This part joins the tops of two leaning legs into an arch across a dredge's hull. The front arch also carries the ladder's hoist.

Interfaces, from the top of the arch's centreline:
- The legs are tubes, 76.1 mm outside with an 8 mm wall, 38° from upright. They end 249 mm lower, 355.5 mm to each side.
- A rope guide sits beside the port shoulder.
- The legs stand on two rows of floats, whose middles lie 890 mm to each side. Near the front arch nothing else ties the rows together.

Loads:
- 8.9 kN fore and aft from the guide's rope, 355 mm beyond the port joint, measured along the leg.
- On the front arch, 9.7 kN, mainly downward, from the hoist rope, whose line passes up to 0.27 m ahead of the arch's centreline.

It stands outdoors in damp air. The yearly need is 24, all alike.

A bent tube with the legs' own section, 76.1 × 8 mm in S355, carries bending and twist without a corner joint at the top. It is drawn round a former to a 330 mm centreline radius, 4.3 times the diameter, through 104°. A straight of 155 mm at each end gives the bender something to grip and puts the butt welds outside the bend.

The rope gives 8.9 × 0.355 = 3.2 kN m at the port joint. With a section modulus of 26,400 mm³ that is 120 MPa. The legs pass bending on to the crown, and the floats can spread, so the hoist's pull is taken as a central load on a 1780 mm beam, from float to float. It adds at most 4.3 kN m, or 163 MPa. Its lever of 0.27 m twists the tube with 2.6 kN m, shared by two ends: 25 MPa of shear. Even if all this met at one spot, it would come to 286 MPa, below the 355 MPa at which the steel yields, so both arches use the same crown. It is painted after welding.

The model, in CadQuery:

```python
"""Arch crown: x to port, y up, from the centre of the bend, 330 mm below the top of the arch's centreline."""

import math
import cadquery as cq

FLOAT_TOP = 578
RAIL_H = 100
DECK = FLOAT_TOP + RAIL_H
ARCH_D, ARCH_T, ARCH_R, ARCH_TOP, LEG_LEAN, CROWN_STRAIGHT = 76.1, 8, 330, 1475, 38, 155  # the wall is sized for 8.9 kN in the traverse rope
FOOT_T = 8
LEAN = math.radians(LEG_LEAN)
LEG_S = (ARCH_TOP - ARCH_R + ARCH_R * math.sin(LEAN) - DECK - FOOT_T) / math.cos(LEAN)  # along the leg, from its foot to the bend
LEG_L = LEG_S - CROWN_STRAIGHT


def beside_leg(s, n):
    """A point in an arch's plane, from the centre of its bend: s along the port leg from its foot, n out from the leg's axis."""
    return (ARCH_R + n) * math.cos(LEAN) - (s - LEG_S) * math.sin(LEAN), (ARCH_R + n) * math.sin(LEAN) + (s - LEG_S) * math.cos(LEAN)


(x0, y0), (x1, y1) = beside_leg(LEG_L, 0), beside_leg(LEG_S, 0)
path = (
    cq.Workplane("XY")
    .moveTo(x0, y0)
    .lineTo(x1, y1)
    .threePointArc((0, ARCH_R), (-x1, y1))
    .lineTo(-x0, y0)
)
crown = (
    cq.Workplane(cq.Plane(origin=(x0, y0, 0), xDir=(0, 0, 1), normal=(x1 - x0, y1 - y0, 0)))
    .circle(ARCH_D / 2)
    .circle(ARCH_D / 2 - ARCH_T)
    .sweep(path)
)

result = crown
```
